The first thing visitors look at is the robot's chest, so no screw heads on it, please. Ten a year, painted to the customer's colour.

Datum is the floor under the body's centre, x left, y back, z up. The shell fixes to a frame plate whose front face is at y −42. M3 screws come from behind through it at x ±48, z 1232 and 1310. The frame's ends reach x ±151 between z 1224 and 1286, where separate shoulder sockets, starting at about x ±130, cover them. A band over the ribs ends below at z 1190. The neck's collar turns ±80 degrees above z 1415. The arms hang outside x ±160. A rear shell begins at y −4.5. In front you have room to about y −135. Indoors it only has to stand a knock or a leaning hand.

Screws that come from behind need threads in the shell. I give it four 8 mm posts that run from the skin back to the frame plate, each with a heat-set M3 insert in its end. The front stays unbroken.

The shell is sintered PA12, 2.5 mm thick, sanded and painted. A chest that curves in both directions would need a tool if it were moulded or thermoformed, and ten a year don't pay for one.

It is about 306 mm across at its widest, some 7 mm inside the arms' limit on each side, and comes forward to about y −118. The sides are trimmed back to about x 135 at shoulder height to leave room for the sockets. The upper edge dips to z 1375 in the middle, well below the turning collar. The lower edge keeps about 8 mm from the rib band in the middle and more toward the sides. The rear edge stops at y −7.5, so an even 3 mm joint is left to the back shell over the shoulders and neither has to be fitted to the other.

CAD program (build123d, mm):

```python
"""Chest shell."""

import math
from bisect import bisect
from functools import cache
from itertools import accumulate
from build123d import *

CHEST_Y = 36
CHEST_T = 6
CHEST_SCREWS = [(x, z) for x in (-48, 48) for z in (1232, 1310)]
WALL = 2.5
BOSS_D = 8


def centred(rows, n, mid=0):
    return tuple((z, -half, half, front, back, rest[0] if rest else n, mid) for z, half, front, back, *rest in rows)


CHEST = centred([(1192, 142, -112, 92, 3.3), (1225, 148, -118, 104, 3.3), (1265, 153, -117, 110, 3.2), (1310, 156, -104, 104, 3), (1338, 155, -88, 90, 2.8),
                 (1353, 144, -77, 78, 2.6), (1368, 114, -63, 68, 2.4), (1388, 82, -46, 56, 2.2), (1420, 52, -30, 44, 2.2)], 3, -6)
RIDGE_H = 3
RIDGE_W = 24
CHEST_EDGE = [(0, 1197), (65, 1201), (119, 1211, 8), (135, 1265), (147, 1312), (154, 1346, 2), (154, 1424, 1), (59, 1424, 1), (38, 1391), (19, 1377), (0, 1374)]
Y = Vector(0, 1, 0)
Z = Vector(0, 0, 1)
O = Vector(0, 0, 0)


def at_y(y, points, dx=0, dz=0):
    return [Vector(x + dx, y, z + dz) for x, z in points]


def across_y(y):
    """A sketch plane (x, z) at y; it looks toward -y."""
    return Plane.XZ.offset(-y)


def rod(at, way, d, length):
    return Solid.make_cylinder(d / 2, length, Plane(Vector(at), z_dir=way))


def drill(points, way, d, depth):
    add([rod(p, way, d, depth) for p in points], mode=Mode.SUBTRACT)


def symmetric(half):
    """A whole outline from its right half."""
    return [*half, *((-p[0], *p[1:]) for p in reversed(half) if p[0])]


UPRIGHT = Plane(O, x_dir=Z, z_dir=Y)


def smooth(fine, spans, start, end):
    """A spline through even steps along these points; it leaves and arrives in the given directions."""
    run = [0, *accumulate((b - a).length for a, b in zip(fine, fine[1:]))]
    spots = [(bisect(run, s := run[-1] * k / spans) - 1, s) for k in range(1, spans)]
    points = [fine[0], *(fine[i] + (fine[i + 1] - fine[i]) * ((s - run[i]) / (run[i + 1] - run[i])) for i, s in spots), fine[-1]]
    return Edge.make_spline(points, [way.normalized() * (run[-1] / spans) for way in (start, end)], parameters=list(range(spans + 1)), scale=False)


def cross_section(x, y0, y1, z0, z1, above, below, mid, ridge=None):
    """Two half superellipses across X that meet at their widest line, mid; the lower one may rise to a crease at y = ridge."""
    y, half = (y0 + y1) / 2, (y1 - y0) / 2

    def arc(high, power, start=0, end=math.pi):
        turns = [start + (end - start) * k / 200 for k in range(201)]
        return [Vector(x, y + half * math.copysign(abs(math.cos(t)) ** (2 / power), math.cos(t)), mid + high * round(math.sin(t), 12) ** (2 / power)) for t in turns]

    back = smooth(arc(z1 - mid, above), 12, Z, -Z)
    if ridge is None:
        return Wire([back, smooth(arc(z0 - mid, below), 12, -Z, Z)])
    crest, wide = math.acos(math.copysign(abs((ridge - y) / half) ** (below / 2), ridge - y)), min(RIDGE_W, ridge - y0, y1 - ridge)
    up, down = ([p - Z * RIDGE_H * max(0, 1 - abs(p.Y - ridge) / wide) ** 2 for p in arc(z0 - mid, below, *span)] for span in ((0, crest), (crest, math.pi)))
    return Wire([back, smooth(up, 6, -Z, up[-1] - up[-2]), smooth(down, 6, down[1] - down[0], Z)])


def evened(rows):
    """Rows at even steps, on curves that pass through the given ones and never overshoot them."""
    steps = [math.hypot(b[0] - a[0], max(abs(v - u) for u, v in zip(a[1:5], b[1:5]))) for a, b in zip(rows, rows[1:])]
    rates = [[(v - u) / h for u, v in zip(a, b)] for a, b, h in zip(rows, rows[1:], steps)]
    slopes = [rates[0], *([2 * p * q / (p + q) if p * q > 0 else 0 for p, q in zip(a, b)] for a, b in zip(rates, rates[1:])), rates[-1]]
    out, count = [], min(2 * len(rows) + 2, 26)
    for i in range(count):
        s, k = i * sum(steps) / (count - 1), 0
        while k < len(steps) - 1 and s > steps[k]:
            s, k = s - steps[k], k + 1
        t, h = s / steps[k], steps[k]
        out.append([(1 + 2 * t) * (1 - t) ** 2 * a + t * (1 - t) ** 2 * h * p + t * t * (3 - 2 * t) * b + t * t * (t - 1) * h * q for a, b, p, q in zip(rows[k], rows[k + 1], slopes[k], slopes[k + 1])])
    return out


@cache
def skin(rows, inset=0.0, crown=None, along_x=False):
    """The smooth solid through the rows; with inset, the room that far inside it, which runs past its open ends."""
    rows = [(*r[:5], *(r[5] if isinstance(r[5], tuple) else (r[5], r[5])), *r[6:]) for r in rows]
    if crown:
        top, x0, x1, y0, y1, above, below, mid = rows.pop()
        apex = (y0 + y1) / 2
        for f in (0.97, 0.92, 0.85, 0.75, 0.62, 0.48, 0.33, 0.2, 0.1):
            rows.append((top - crown * (1 - math.sqrt(1 - f * f)), x0 * f, x1 * f, apex + (y0 - apex) * f, apex + (y1 - apex) * f, 2 + (above - 2) * f, 2 + (below - 2) * f, apex + (mid - apex) * f))
    rows = evened(rows)
    if inset:
        inner = []
        for k, row in enumerate(rows):
            a, b = rows[max(k - 1, 0)], rows[min(k + 1, len(rows) - 1)]
            slopes = [(b[i] - a[i]) / (b[0] - a[0]) * (-1) ** i for i in range(1, 5)]
            steepest = max(slopes, key=abs)
            rise = inset * steepest / math.hypot(1, steepest)
            inner.append([row[0] + rise, *(row[i] + (-1) ** i * (m * rise - inset * math.hypot(1, m)) for i, m in enumerate(slopes, 1)), *row[5:]])
        inner[0][0] = min(inner[0][0], rows[0][0] - 1)
        if not crown:
            inner[-1][0] = max(inner[-1][0], rows[-1][0] + 1)
        rows = inner
    return Solid.make_loft([(Plane.XY if along_x else UPRIGHT) * cross_section(*row) for row in rows])


def trim_line(points, spans=1):
    """A smooth closed curve inside these points, held into the corners that have a radius."""
    poles = []
    for before, point, after in zip(points[-1:] + points, points, points[1:] + points[:1]):
        p = Vector(point[:2])
        reach = [(Vector(q[:2]) - p).normalized() * min(1.5 * point[2], (Vector(q[:2]) - p).length / 2.2) for q in (before, after)] if len(point) > 2 else None
        poles += [p + reach[0], p, p + reach[1]] if reach else [p]
    curve = Edge.make_bspline(poles, range(len(poles) + 1), 3, periodic=True)
    return Face(Wire([curve.trim(k / spans, (k + 1) / spans) for k in range(spans)] if spans > 1 else [curve]))


def from_front(points, y0=-300, y1=300, spans=1):
    return Solid.extrude(across_y(y1) * trim_line(points, spans), -Y * (y1 - y0))


def panel(rows, *trims, wall=WALL, **form):
    """The part of a skin that lies inside all the trims, as a shell."""
    add(skin(rows, **form))
    add(skin(rows, wall, **form), mode=Mode.SUBTRACT)
    for trim in trims:
        add(trim, mode=Mode.INTERSECT)


def posts(rows, points, way, d, wall=WALL, **form):
    """Bosses from these points out to the shell."""
    add([s for p in points for s in (rod(p, way, d, 300) & skin(rows, wall / 2, **form)).solids()])


def insert_posts(rows, points, way, **form):
    """Bosses for M3 heat-set inserts."""
    posts(rows, points, way, BOSS_D, **form)
    drill(points, way, 4, 9)


@cache
def make_chest_shell():
    with BuildPart() as shell:
        panel(CHEST, from_front(symmetric(CHEST_EDGE), y1=-7.5))
        insert_posts(CHEST, at_y(-CHEST_Y - CHEST_T, CHEST_SCREWS), -Y)
    return shell.part


result = make_chest_shell()
```
